Please design the rudder of a 2.5 kg survey drone; 3,000 are needed a year.

Datum is the lower end of the hinge line, on the fin's left face. The line leans back 16° from upright. The fin's rear edge is 8 mm thick and lies 0.5 mm ahead of the line; its flat top is 152 mm above the datum. Nothing of the rudder may reach below the datum's square to the hinge.

The hinge is adhesive tape, 16 mm wide, on the left face. The rudder swings 25° each way. A control horn is glued to the left face, 22 mm up the hinge line, where the tape is notched for it from 4 mm behind the line. It has a keel 9 mm long, 2.5 mm thick and 3 mm deep, which starts 7 mm behind the hinge.

The servo can hold 0.13 N m at the hinge. Top speed is 25 m/s, an air pressure of 383 Pa. Weight at the tail costs balance, so keep it light.

Weight decides the material: moulded foam, solid, since the piece is only 8 mm thick to match the fin.

The chord is 40 mm. With about 65 cm² of area and a hinge coefficient of 0.5, full deflection at 25 m/s needs 0.05 N m, well inside the servo's 0.13.

The tape bends on the left face, so a swing to the right would jam a square front edge against the fin. I leave 1 mm square beside the tape and bevel the rest at 32°, which clears the 25° of travel. The front edge stands 0.5 mm behind the hinge line, and the gap is 1 mm.

The last 11 mm tapers to a 3 mm trailing edge, which foam can hold without tearing. The top is cut level with the fin's.

The horn's keel gets a slot of 9.4 x 2.7 mm, 3.1 mm deep, with a little room for glue.

CAD program (CadQuery, mm):

```python
"""Rudder, in the aircraft's axes: x to the left, y aft, z up. The datum, the lower end of the hinge line on the left face, lies at (4, 1035, 117)."""

import math
import cadquery as cq

TRAILING_EDGE = 3
TAIL_T = 8
RUDDER_HINGE, RUDDER_SWEEP, RUDDER_CHORD, FIN_TOP = (1035, 117), 16, 40, 269
RUDDER_HORN = 22  # along the hinge
HINGE_GAP = 1
BEVEL = 30
HORN_T = 2.5
HORN_KEEL = (2, 11, 3)
HORN_SETBACK = 7
ROD_SET = 4
STOPPER_HOLE = 2.5
STOPPER_GRIP = HORN_T + 0.2

RUDDER_UP = cq.Vector(0, math.sin(math.radians(RUDDER_SWEEP)), math.cos(math.radians(RUDDER_SWEEP)))
RUDDER_AFT = cq.Vector(0, RUDDER_UP.z, -RUDDER_UP.y)
RUDDER_PLANE = cq.Plane(origin=(0, *RUDDER_HINGE), xDir=RUDDER_AFT, normal=RUDDER_UP)


def flap_section(chord, hinge_side):
    """Across a rudder or elevator (aft, thickness): square on the tape's side, bevelled on the other."""
    half, front = TAIL_T / 2, HINGE_GAP / 2
    points = [(front, half), (chord - 11, half), (chord, TRAILING_EDGE / 2), (chord, -TRAILING_EDGE / 2), (chord - 11, -half),
              (front + (TAIL_T - 1) * math.tan(math.radians(BEVEL + 2)), -half), (front, half - 1)]
    return [(a, hinge_side * b) for a, b in points]


def horn_slot():
    length = HORN_KEEL[1] - HORN_KEEL[0] + 0.4
    depth = HORN_KEEL[2] + 0.1
    aft = HORN_SETBACK - 2 + (HORN_KEEL[0] + HORN_KEEL[1]) / 2
    up = RUDDER_HORN + ROD_SET - STOPPER_HOLE - STOPPER_GRIP / 2
    return (
        cq.Workplane(RUDDER_PLANE)
        .workplane(offset=up)
        .center(aft, -(TAIL_T / 2 + (1 - depth) / 2))  # the plane's y points to the right
        .box(length, depth + 1, HORN_T + 0.2)
    )


def make_rudder():
    above_fin = (
        cq.Workplane("XY", origin=(0, 1070, FIN_TOP))
        .box(18, 140, 320 - FIN_TOP, centered=(True, True, False))
    )
    return (
        cq.Workplane(RUDDER_PLANE)
        .polyline(flap_section(RUDDER_CHORD, -1))
        .close()
        .extrude(180)
        .cut(above_fin)
        .cut(horn_slot())
    )


result = make_rudder()
```
